- Joins a drone's leg to the skid that it stands on.
- Datum: where the two axes cross.
- Skid: 24 mm tube, running straight through. It has a 4.2 mm cross hole 18 mm from the leg's axis.
- Leg: 24 mm tube with a 1.5 mm wall, square to the skid. Its end is 16 mm up from the datum, and its 4.2 mm cross hole is 36 mm up.
- Both holes lie square to the plane of the two tubes. M4 x 40 bolts with lock nuts go through them.
- The ground is 21 mm below the skid's axis.
- Load: 625 N down the leg in a hard landing.
- Mud, stubble, fertiliser and sun.
- 1,200 a year, all alike.

Two tubes meet at right angles, 1,200 times a year and always the same way. One injection mould pays for that, where milling each tee from solid would not. Glass-filled nylon is tough and does not corrode.

- Three slides form the bores. They widen outward by 0.6 degrees a side, starting 0.3 mm over the tubes, so the slides draw and the tubes push in by hand.
- The skid's sleeve is 54 mm long. The leg's reaches 50 mm up, which gives it 34 mm of hold.
- The leg's end stands on a ledge 16 mm up, so a landing presses on the ledge and not on the bolt.
- Walls are about 2.5 to 3 mm. The skid's sleeve is 30.6 mm across, which leaves 5.7 mm to the ground.
- Bosses 33 mm long carry the bolts, so heads and nuts bear on flat faces.

CAD program (build123d, mm):

```python
"""Skid tee. The origin is the datum; the skid runs along X, and the leg rises along Y."""

import math
from build123d import *

def sin(degrees):
    return math.sin(math.radians(degrees))


def cos(degrees):
    return math.cos(math.radians(degrees))


def tan(degrees):
    return math.tan(math.radians(degrees))


X, Y, Z = Vector(1, 0, 0), Vector(0, 1, 0), Vector(0, 0, 1)
SIDES = (-1, 1)
LOCK_HOLE = 4.2
LEG_D = 24
GEAR_WALL = 1.5
TEE_WALL, TEE_RUN, TEE_DRAFT, TEE_PLAY = 3, 54, 0.6, 0.3
TEE_BOLT_X, BOLT_SPAN, BOLT_BOSS = 18, 33, 10
SKID_BRANCH = (LEG_D, 0, 16, 36, 50)  # tube, lean, then its floor, bolt and mouth


def facing(at, z, x=None):
    return Location(Plane(at, z_dir=z) if x is None else Plane(at, x, z))


def outline(points):
    """A face from corners (x, y) or (x, y, radius)."""
    marks = []
    for before, here, after in zip(points[-1:] + points[:-1], points, points[1:] + points[:1]):
        p, r = Vector(here[:2]), here[2] if len(here) > 2 else 0
        u, v = (Vector(before[:2]) - p).normalized(), (Vector(after[:2]) - p).normalized()
        half = u.get_angle(v) / 2
        marks.append([p + u * (r / tan(half)), p + (u + v).normalized() * (r / sin(half) - r), p + v * (r / tan(half))] if r else [p])
    edges = []
    for mark, following in zip(marks, marks[1:] + marks[:1]):
        if len(mark) == 3:
            edges.append(Edge.make_three_point_arc(*mark))
        if (following[0] - mark[-1]).length > 1e-6:
            edges.append(Edge.make_line(mark[-1], following[0]))
    face = Face(Wire(edges))
    return face if face.normal_at().Z > 0 else -face


def turned(profile, at=Location()):
    """A solid of revolution from (radius, z)."""
    return at * Solid.revolve(Plane.XZ * outline(profile), 360, Axis.Z)


def branch_way(branch):
    return Vector(sin(branch[1]), cos(branch[1]))


def tee_bolts(branch):
    return [-X * TEE_BOLT_X, branch_way(branch) * branch[3]]


def tee_cores(beyond=1):
    """The drafted rooms of a skid tee: both halves of its run, and its branch."""
    d, _, floor, _, mouth = SKID_BRANCH
    cone = lambda r, at, way, length: Solid.make_cone(r, r + length * tan(TEE_DRAFT), length, Plane(at, z_dir=way))
    return [*(cone((LEG_D + TEE_PLAY) / 2, (0, 0, 0), s * X, TEE_RUN / 2 + beyond) for s in SIDES),
            cone((d + TEE_PLAY) / 2, Y * floor, Y, mouth - floor + beyond).fuse(cone(d / 2 - GEAR_WALL - 0.3, (0, 0, 0), Y, floor + 1))]


def tee_sleeve(d, way, length):
    r = d / 2 + TEE_WALL + 0.3
    return turned([(0, 0), (r, 0), (r, length - 1.5), (d / 2 + 1.3, length), (0, length)], facing((0, 0, 0), way, Z))


branch = SKID_BRANCH
rooms = tee_cores()

with BuildPart() as tee:
    add([tee_sleeve(LEG_D, s * X, TEE_RUN / 2) for s in SIDES])
    add(tee_sleeve(branch[0] - 0.6, branch_way(branch), branch[4]))
    for at in tee_bolts(branch):
        add([Solid.make_cone(BOLT_BOSS / 2 + 0.5, BOLT_BOSS / 2, BOLT_SPAN / 2, Plane(at, z_dir=s * Z)) for s in SIDES])
    for room in rooms:
        add(room, mode=Mode.SUBTRACT)
    add([Solid.make_cone(LOCK_HOLE / 2, LOCK_HOLE / 2 + 0.2, BOLT_SPAN / 2, Plane(at, z_dir=s * Z)) for at in tee_bolts(branch) for s in SIDES], mode=Mode.SUBTRACT)

result = tee.part
```
